- Carries two rollers that press a tube against a cutting wheel; a turning screw tip pushes it along a rail.
- Datum: feed axis y = 0, x towards the wheel, z = 0 mid-plane.
- Rollers Ø10.6 × 12.5 at (57.2, ±5.8), on 3 × 20 dowels.
- Rail 17.6 wide, 2.3 high, top at y −16.5, on a 10.4 web. When the slide is dropped on, the rail begins at x 44.5 and has a 5.8 notch at x 60 in its far flange.
- Frame step meets the front at x 66.5.
- Tip Ø11.8 pushes a Ø12 × 1.2 washer, front face x 45.4; its Ø5.8 nose runs to x 52.9.
- Ø2.5 pin enters the tip from the far side at x 38.3. Ø23 springs end at x 36.1.
- M3 screw, head Ø6.6 × 2, crosses at (50.2, 2.7), beside a Ø2.1 neck in the nose from x 48.35 to 51.85; by it the tip pulls the slide back.
- Thrust 690 N, at worst 1,800 N; then 1,480 N on each dowel.
- Damp, dirty; 10,000 a year.

Pocket, bore and T-channel each open in their own direction, which suits a zinc die casting with three side cores. The casting is painted, and the guide, the bore and the dowel seats are then machined to size.

- The guide has 0.06 mm of play in height and 0.1 mm across.
- Full-length lips could not be dropped over the rail. Two short ones end at x 44.2 and pass behind it. A third, 5 mm long, passes the notch.
- The bore is Ø12.2 with a flat floor at x 45.4 for the washer, so the tip's thrust face never turns on zinc.
- The cheeks are 23 mm over all, round a 12.8 mm pocket. Each dowel gets about 3 mm of seat a side: 1,480 / (2 × 3 × 3) = 82 MPa.
- The dowel holes are blind and enter from the far side. That hides the pins on the near side, but a worn roller costs a new slide.
- A notch in the far side lets the cross pin in.

CAD program (FreeCAD, mm):

```python
"""Slide."""

import math
import FreeCAD as App
import Part
from FreeCAD import Vector

DRAFT = 1.5
CORE_DRAFT = 1
STOCK = 0.3
RAIL_TOP = -16.5
RAIL_H = 2.3
RAIL_W = 17.6
HEAD_H = 2
HEAD_SEAT_D = 7
SCREW_AT = (50.2, 2.7)
SCREW_D = 3
SCREW_HOLE = 3.2
SLIDE_REAR, SLIDE_T, SLIDE_BOSS_D = 36.5, 23, 15.4
CHEEK = [(40.5, -16), (45.3, -9), (45.3, 6.3), (61.7, 15), (61.7, 3.9), (56.8, 1.4), (61.2, -3), (61.4, -9), (66, -16)]
CHEEK_R = [2, 6, 3, 4.2, 3.4, 2, 4.5, 5, 2]
FOOT_REAR, FOOT_FRONT, FOOT_TOP, FOOT_BOTTOM, FOOT_T = 37, 66.5, -12.3, -21.6, 26
GUIDE_PLAY, FLANK_PLAY = 0.03, 0.05  # a side
LIP_END, LIP_GAP = 44.2, 10.8  # the rear lips pass the gap behind the rail
NOSE_LIP_X = 60
NOSE_LIP_L = 5
RELIEF_L, RELIEF_W, HEEL_RELIEF, NOSE_RELIEF = 1.5, 10.4, 1, 0.6  # the ends of the guide's roof clear the frame's round corners, behind the rail and at the foot of its step
POCKET_REAR, POCKET_FLOOR, POCKET_W = 48.3, -11.7, 12.8
HOLLOW_X, HOLLOW_TOP, HOLLOW_L, HOLLOW_W = 42.4, -8.8, 5, 9  # cored under the boss
TIP_BORE, TIP_BORE_END, TIP_PASSAGE = 12.2, 45.4, 6.4
PORT_W = 4.4  # a notch in the far side admits the cross pin in its guide, and grease
ROLLER_X = 57.2
ROLLER_Y = 5.8
ROLLER_PIN_D, ROLLER_PIN_L, ROLLER_PIN_FIT = 3, 20, 0.02  # slim, to leave 2 mm of zinc between its seat and the cheek's notch
ROLLER_HOLE_DEPTH = (SLIDE_T + ROLLER_PIN_L) / 2  # the pin bottoms when it lies equally in both cheeks
CROSS_PIN_X = 38.3
CROSS_PIN_D = 2.5
CROSS_HOLE = 4.3
CROSS_HOLE_X = CROSS_PIN_X + (CROSS_HOLE - CROSS_PIN_D) / 2

X_AXIS = Vector(1, 0, 0)
Z_TO_X = App.Rotation(Vector(1, 1, 1), 120)  # x to y, y to z, z to x
Z_DOWN = App.Rotation(X_AXIS, 90)  # y to z, z to -y


def drafted(points, radii, height, draft):
    """A drafted prism on the XY plane with round corners; its points run clockwise."""
    points = [Vector(x, y, 0) for x, y in points]

    def outline(grow, z):
        corners = []
        for a, b, c, r in zip(points[-1:] + points[:-1], points, points[1:] + points[:1], radii):
            t1, t2 = (b - a).normalize(), (c - b).normalize()
            n1, n2 = Vector(-t1.y, t1.x, 0), Vector(-t2.y, t2.x, 0)
            if t1.cross(t2).z > 0:  # an inside corner
                r = -r
            center = b - (n1 + n2) * (r / (1 + n1.dot(n2))) + Vector(0, 0, z)
            middle = (n1 + n2).normalize()
            corners.append([center + n * (r + grow) for n in (n1, middle, n2)])
        edges = []
        for (start, middle, end), following in zip(corners, corners[1:] + corners[:1]):
            edges.append(Part.Arc(start, middle, end).toShape())
            edges.append(Part.LineSegment(end, following[0]).toShape())
        return Part.Wire(edges)

    shrink = height * math.tan(math.radians(draft))
    return Part.makeLoft([outline(0, 0), outline(-shrink, height)], True, True)


def rounded(length, width, r, height, draft):
    x, y = length / 2, width / 2
    return drafted([(-x, -y), (-x, y), (x, y), (x, -y)], [r] * 4, height, draft)


def round_edges(solid, z, r):
    """Fillet the edges that lie at height z."""
    return solid.makeFillet(r, [e for e in solid.Edges if abs(e.CenterOfMass.z - z) < 0.01])


def pad(x0, x1, y0, y1, corner_r, height, edge_r):
    """A drafted block with round corners and edges, standing on the parting plane."""
    block = round_edges(rounded(x1 - x0, y1 - y0, corner_r, height, DRAFT), height, edge_r)
    return block.translated(Vector((x0 + x1) / 2, (y0 + y1) / 2, 0))


def roller_pocket():
    pocket = round_edges(rounded(30, POCKET_W, 0.8, 40, -CORE_DRAFT), 0, 0.4)
    pocket.Placement = App.Placement(Vector(POCKET_REAR, POCKET_FLOOR + 15, 0), Z_TO_X)
    return pocket


def channel():
    """The cored underside of the slide: narrow between the lips, wide where there is none, hollow under the boss."""
    roof, under, ahead = RAIL_TOP + GUIDE_PLAY - STOCK, RAIL_TOP - RAIL_H + STOCK, FOOT_FRONT + 8
    blocks = [(roof, FOOT_REAR - 10, ahead, 0, LIP_GAP), (HOLLOW_TOP, HOLLOW_X - HOLLOW_L / 2, HOLLOW_X + HOLLOW_L / 2, 0, HOLLOW_W),
              (RAIL_TOP + HEEL_RELIEF, FOOT_REAR - 5, FOOT_REAR + RELIEF_L, 0, RELIEF_W), (RAIL_TOP + NOSE_RELIEF, FOOT_FRONT - RELIEF_L, ahead - 1, 0, RELIEF_W)]
    for side, x0, x1 in ((1, LIP_END, ahead), (-1, LIP_END, NOSE_LIP_X - NOSE_LIP_L / 2), (-1, NOSE_LIP_X + NOSE_LIP_L / 2, ahead)):
        blocks += [(roof, x0 + 0.5, x1 - 0.5, side * RAIL_W / 4, RAIL_W / 2 - STOCK), (under, x0, x1, side * RAIL_W / 4, RAIL_W / 2 + 2 * STOCK)]
    room = None
    for y, x0, x1, z, width in blocks:
        core = round_edges(rounded(x1 - x0, width, 0.8, y + 40, -2), 0, 0.4)
        core.Placement = App.Placement(Vector((x0 + x1) / 2, y, z), Z_DOWN)
        room = core if room is None else room.fuse(core)
    return room


def cored_bore():
    slope = math.tan(math.radians(DRAFT))
    passage_r, passage_l = TIP_PASSAGE / 2 - STOCK, POCKET_REAR - SLIDE_REAR
    passage = Part.makeCone(passage_r, passage_r - passage_l * slope, passage_l)
    bore_r, bore_l = TIP_BORE / 2 - STOCK, TIP_BORE_END - STOCK - SLIDE_REAR
    bore = round_edges(Part.makeCone(bore_r, bore_r - bore_l * slope, bore_l), bore_l, 0.4).fuse(passage)
    bore.Placement = App.Placement(Vector(SLIDE_REAR, 0, 0), Z_TO_X)
    return bore


def port_outline(r, z):
    rear = SLIDE_REAR - 1
    a, b = Vector(rear, -r, z), Vector(CROSS_HOLE_X, -r, z)
    c, d = Vector(CROSS_HOLE_X, r, z), Vector(rear, r, z)
    return Part.Wire([
        Part.LineSegment(a, b).toShape(),
        Part.Arc(b, Vector(CROSS_HOLE_X + r, 0, z), c).toShape(),
        Part.LineSegment(c, d).toShape(),
        Part.LineSegment(d, a).toShape(),
    ])


def slide_casting():
    """The slide as it leaves the die, with stock in the guide and the bore."""
    boss_r, low = SLIDE_BOSS_D / 2, FOOT_TOP - 2
    cheek = round_edges(drafted(CHEEK, CHEEK_R, SLIDE_T / 2, DRAFT), SLIDE_T / 2, 1.3)

    # Boss for the spindle's tip, blended into the cheeks
    a, b = Vector(SLIDE_REAR, 0, -boss_r), Vector(SLIDE_REAR, 0, boss_r)
    c, d = Vector(SLIDE_REAR, low, boss_r), Vector(SLIDE_REAR, low, -boss_r)
    section = Part.Face(Part.Wire([
        Part.Arc(a, Vector(SLIDE_REAR, boss_r, 0), b).toShape(),
        Part.LineSegment(b, c).toShape(),
        Part.LineSegment(c, d).toShape(),
        Part.LineSegment(d, a).toShape(),
    ]))
    rim_l = 2  # the rear end of the boss, rounded in one piece
    rim = section.extrude(X_AXIS * rim_l)
    rim = rim.makeFillet(1.2, [
        e for e in rim.Edges
        if abs(e.CenterOfMass.x - SLIDE_REAR) < 0.01 and e.CenterOfMass.y > low + 0.01
    ])
    boss = section.translated(X_AXIS * rim_l).extrude(X_AXIS * (SCREW_AT[0] + 1 - SLIDE_REAR - rim_l))
    boss = boss.common(Part.makeBox(100, 100, boss_r + 1, Vector(0, -50, 0)))

    def in_blend(e):
        box, center = e.BoundBox, e.CenterOfMass
        return box.XMin > SLIDE_REAR + rim_l + 1 and box.ZMax < boss_r + 1 and center.z > 0.5 and center.y > low + 0.01

    half = cheek.fuse(boss).removeSplitter()
    half = half.makeFillet(2, [e for e in half.Edges if in_blend(e)])
    half = half.fuse(pad(FOOT_REAR, FOOT_FRONT, FOOT_BOTTOM, FOOT_TOP, 2.2, FOOT_T / 2, 1.6))

    head_seat = Part.makeCylinder(HEAD_SEAT_D / 2, HEAD_H, Vector(*SCREW_AT, SLIDE_T / 2 - HEAD_H))
    port_depth = boss_r + 1
    port = Part.makeLoft([
        port_outline(PORT_W / 2, 0),
        port_outline(PORT_W / 2 + port_depth * math.tan(math.radians(2)), -port_depth),
    ], True, True)

    casting = half.multiFuse([half.mirror(Vector(0, 0, 0), Vector(0, 0, 1)), rim]).removeSplitter()
    for tool in (roller_pocket(), channel(), cored_bore(), head_seat, port):
        casting = casting.cut(tool)
    return casting


def stepped_hole(d, length, wide_d, wide_length, start, direction):
    """A hole with a wider first part."""
    return Part.makeCylinder(d / 2, length, start, direction).fuse(
        Part.makeCylinder(wide_d / 2, wide_length, start, direction)
    )


guide = Part.makeBox(
    FOOT_FRONT - SLIDE_REAR, RAIL_H + 2 * GUIDE_PLAY, RAIL_W + 2 * FLANK_PLAY,
    Vector(SLIDE_REAR, RAIL_TOP - RAIL_H - GUIDE_PLAY, -RAIL_W / 2 - FLANK_PLAY),
)

slide = slide_casting().cut(guide)
slide = slide.cut(stepped_hole(
    TIP_PASSAGE, POCKET_REAR - SLIDE_REAR + 0.1, TIP_BORE, TIP_BORE_END - SLIDE_REAR,
    Vector(SLIDE_REAR, 0, 0), X_AXIS,
))
slide = slide.cut(stepped_hole(
    SCREW_D, SLIDE_T + 1, SCREW_HOLE, SLIDE_T / 2,
    Vector(*SCREW_AT, SLIDE_T / 2), Vector(0, 0, -1),
))
for y in (ROLLER_Y, -ROLLER_Y):
    slide = slide.cut(stepped_hole(
        ROLLER_PIN_D - 0.2, ROLLER_HOLE_DEPTH + 0.4, ROLLER_PIN_D - ROLLER_PIN_FIT, ROLLER_HOLE_DEPTH - 0.1,
        Vector(ROLLER_X, y, -SLIDE_T / 2), Vector(0, 0, 1),
    ))

result = slide.removeSplitter()
Part.show(result)
```
